Six stations in a row share one line for rinse water and another for waste, and the same part should serve as the distributor in both. Measured from its middle, the stations' fittings with R1/4 taper studs stand upright at ±65, ±195 and ±325 mm; a hose elbow with the same stud joins one end and a plug shuts the other, on either side as needed. It lies in a tray 760 mm long, held by clamps for 30 mm pipe that slide along it to their screws, and carries up to 5 L/min, water at up to 3 bar or waste with traces of solvent; 240 a year.

Hollow PP rod, 30 mm outside with a 10 mm bore, is already most of a manifold. It is sawn to 700 mm, and the rest is drilling and tapping in a jig. At 5 L/min the water moves at 83 mL/s / 78.5 mm² = 1.1 m/s, so the stations see nearly the same pressure.

All eight ports are G1/4, six on top and one in each end. Equal ends let one piece serve both lines, with elbow and plug swapped. The threads are 13 mm deep and the core holes 16 mm. On top that is just past the rod's centre, so each port opens fully into the bore.

The length leaves 25 mm beyond the last station's axis, enough to keep the end port's drilling clear of it. The outside stays plain and round, so the clamps can slide.

The part in CadQuery (millimetres):

```python
"""Manifold. Hollow PP rod with six G1/4 ports on top and one at each end; taper studs seal in them with PTFE tape, one turn past hand-tight."""

import cadquery as cq

STATIONS, PITCH = 6, 130
STATION_X = [(k - (STATIONS - 1) / 2) * PITCH for k in range(STATIONS)]
G14, G14_CORE = (13.157, 1.337), 11.8  # ISO 228 G1/4
MANIFOLD_D, MANIFOLD_BORE, MANIFOLD_L, MANIFOLD_THREAD, MANIFOLD_DRILLED = 30, 10, 700, 13, 16


def bore(body, plane, points, d, depth):
    """Flat-bottomed holes, down from the points on the plane."""
    return body.copyWorkplane(cq.Workplane(plane)).pushPoints(points).hole(d, depth)


manifold = (
    cq.Workplane("YZ")
    .circle(MANIFOLD_D / 2)
    .circle(MANIFOLD_BORE / 2)
    .extrude(MANIFOLD_L / 2, both=True)
)

top = cq.Plane(origin=(0, 0, MANIFOLD_D / 2), xDir=(1, 0, 0), normal=(0, 0, 1))
stations = [(x, 0) for x in STATION_X]
manifold = bore(manifold, top, stations, G14[0], MANIFOLD_THREAD)
manifold = bore(manifold, top, stations, G14_CORE, MANIFOLD_DRILLED)

for s in (-1, 1):
    end = cq.Plane(origin=(s * MANIFOLD_L / 2, 0, 0), xDir=(0, 1, 0), normal=(s, 0, 0))
    manifold = bore(manifold, end, [(0, 0)], G14[0], MANIFOLD_THREAD)
    manifold = bore(manifold, end, [(0, 0)], G14_CORE, MANIFOLD_DRILLED)

result = manifold
```
